A battery's power cable is bolted down onto a flat aluminium tab, and this part receives the bolt from below, where no spanner reaches.

- Bolt: M6, tightened to 8 N m from above.
- It lies loose in a plastic pocket, 20.3 mm long and 10.3 mm wide, with 0.3 mm corner radii. From the pocket's floor, the rim is 4.7 mm up and the tab's underside 5.6 mm up.
- Until it is clamped to the tab, only the pocket keeps it from turning.
- It must slide at least 1 mm each way along the pocket as the cells swell, and rise to meet the tab.
- Condensation can occur.
- Quantity: 200,000 a year.

A long rectangle turns the pocket's length into leverage. With 18 mm flats, 8 N m presses on the plastic with at most about 8,000 / 18 = 440 N at each end. A hexagon nut 10 mm across flats has sides only 5.8 mm long and would press with some 1,400 N.

The 18 mm length leaves 1.15 mm of slide each way, and the 10 mm width leaves 0.3 mm of play in all. At 5 mm high it stays 0.6 mm below the tab until the bolt lifts it, and gives five turns of M6 thread.

This is a plain stock section, so it is sawn from cold-drawn flat S235 bar, drilled and tapped, with no forming tool to pay for. Hot-rolled bar can be some 0.75 mm too wide, and would not enter the pocket. Tumbling takes off the burrs, and zinc plating protects it from damp.

The part in OpenSCAD (millimetres):

```openscad
// Terminal nut.

$fn = 96;

BOLT_D = 6;
NUT_L = 18;
NUT_W = 10;
NUT_H = 5;
eps = 0.01;

difference() {
    translate([-NUT_L / 2, -NUT_W / 2, 0])
        cube([NUT_L, NUT_W, NUT_H]);
    translate([0, 0, -eps])
        cylinder(d = BOLT_D, h = NUT_H + 2 * eps);
}
```
